A robot's turret must turn a little more than half a turn each way and then stop, so a loose piece on the base has to be pushed aside by a passing dog and caught by one of two rubber pads. It swings on a 20 mm shoulder screw 358 mm from the turret's axis, in a gap of 41 mm between seat and screw head; the dog, 46 mm along the radius and 44 mm wide, passes centred at 246 mm radius and starts 2 mm above the seat, and the base's neck has a radius of 217 mm. The pads are centred 78 mm from the pivot and meet the piece at 27° to either side, with their faces 20 mm off its middle line; at the drive's peak of 7,800 N·m the dog pushes with about 35 kN. One is fitted to each of 800 robots a year.

Pads 20 mm off the middle line make the lever 40 mm wide, and the 41 mm gap takes 40 mm of thickness with half a millimetre free on each side. So it can be cut from bright-drawn C45 flat bar 40 mm thick; hot-rolled bar may be a millimetre thicker and fill the gap.

It reaches 136 mm from the pivot toward the turret. Its tip then stands at 222 mm radius, far enough in to meet the dog's whole width and 5 mm clear of the neck. The tip is fully round, so the dog turns the lever aside instead of jamming on it.

At the stop the dog bears 99 mm from the pivot, and the pad's middle is at 78. Taken as point loads, that bends the lever with 35 × 21 = 740 N·m, or 69 MPa. The pivot sees only about 9 kN, and 10 mm of steel beside the reamed bore is enough.

The outline is milled half from each side.

The model, in FreeCAD:

```python
"""Stop lever. The turret's dog pushes it aside against either buffer, so that the turret turns a little more than once round.
The origin is on the pivot's axis, at the lever's underside; the turret lies toward -x.
Wherever it was left, the dog meets its round nose 60 mm or more off the pivot, and turns it against a friction of up to 0.5."""

import FreeCAD as App
import Part
from FreeCAD import Vector

LEVER_BAR = 40
LEVER_ENDS = (136, 24)
LEVER_PIN = 20

r = LEVER_BAR / 2
left = r - LEVER_ENDS[0]
right = LEVER_ENDS[1] - r

outline = Part.Wire([
    Part.LineSegment(Vector(left, -r, 0), Vector(right, -r, 0)).toShape(),
    Part.Arc(Vector(right, -r, 0), Vector(LEVER_ENDS[1], 0, 0), Vector(right, r, 0)).toShape(),
    Part.LineSegment(Vector(right, r, 0), Vector(left, r, 0)).toShape(),
    Part.Arc(Vector(left, r, 0), Vector(-LEVER_ENDS[0], 0, 0), Vector(left, -r, 0)).toShape(),
])
lever = Part.Face(outline).extrude(Vector(0, 0, LEVER_BAR))

LEVER_BORE = Part.makeCylinder((LEVER_PIN + 0.05) / 2, LEVER_BAR + 2, Vector(0, 0, -1))

result = lever.cut(LEVER_BORE)
Part.show(result)
```
